A motor winding fed from 320 V flares out to 45 mm at one end and would otherwise touch the steel stator stack, which is 39 mm inside and 48.9 mm outside. One insulating piece at each end of the stack must keep at least 3.2 mm of creepage between copper and steel. It surrounds a liner of 38.9 mm and slides with the stack into a housing bored to 49.0 mm, where the front one stops against a shoulder of 47 mm bore; on its way it passes a fixed 2 mm pin whose tip is 23.0 mm from the axis. The stack's steel sheets are bonded by their varnish, which is baked on the stacking mandrel at about 200 °C under pressure. The epoxy that bonds the stack into the housing is cured at 130 °C with both pieces in place, and the winding's thermistor trips at 130 °C. The yearly need is 800.

The creepage sets the thickness: 4 mm gives a quarter more than the 3.2 mm asked. PET sheet insulates well, and a flat ring can be laser cut from it without a mould, which 800 a year would hardly repay. The sheet must be crystalline PET, which stands the 130 °C cure; clear, amorphous PET goes soft at about 75 °C and would warp. Even crystalline PET would be squeezed out of shape in the steel's bake at 200 °C, so the rings must go onto the mandrel after that bake, and be glued to the steel with epoxy.

The bore is 39 mm, like the steel's, so the liner runs straight through. The outside is 48.4 mm, 0.3 mm clear of the housing all round, so the steel guides the stack and the plastic never binds. It still overlaps the 47 mm shoulder by 0.7 mm, which is what stops the stack.

A notch 2.2 mm wide, with its floor 22.7 mm from the axis, lets the front ring pass the pin. Both rings have it, so there is one part to stock and both line up on the stacking mandrel.

CAD program (build123d, mm):

```python
"""Stack end ring."""

from build123d import *

BODY_D = 56
AXIS_Z = BODY_D / 2
STATOR_PIN_D = 2
STATOR_PIN_L = 5
CLEAT_W, CLEAT_FLOOR, CLEAT_R = STATOR_PIN_D + 0.2, AXIS_Z - STATOR_PIN_L - 0.3, 0.4  # lines the stack up, and runs on that pin
END_RING = (39, 48.4, 4)  # with the liner, 4 of creepage from winding to stack: IEC 60664-1 asks 3.2 at 320 V
sizes = END_RING

bore, outside, thickness = sizes
with BuildPart() as notched:
    with BuildSketch():
        Circle(outside / 2)
        Circle(bore / 2, mode=Mode.SUBTRACT)
        with Locations((CLEAT_FLOOR, 0)):
            RectangleRounded(2 * CLEAT_W, CLEAT_W, CLEAT_R, align=(Align.MIN, Align.CENTER), mode=Mode.SUBTRACT)
    extrude(amount=thickness)

result = notched.part
```
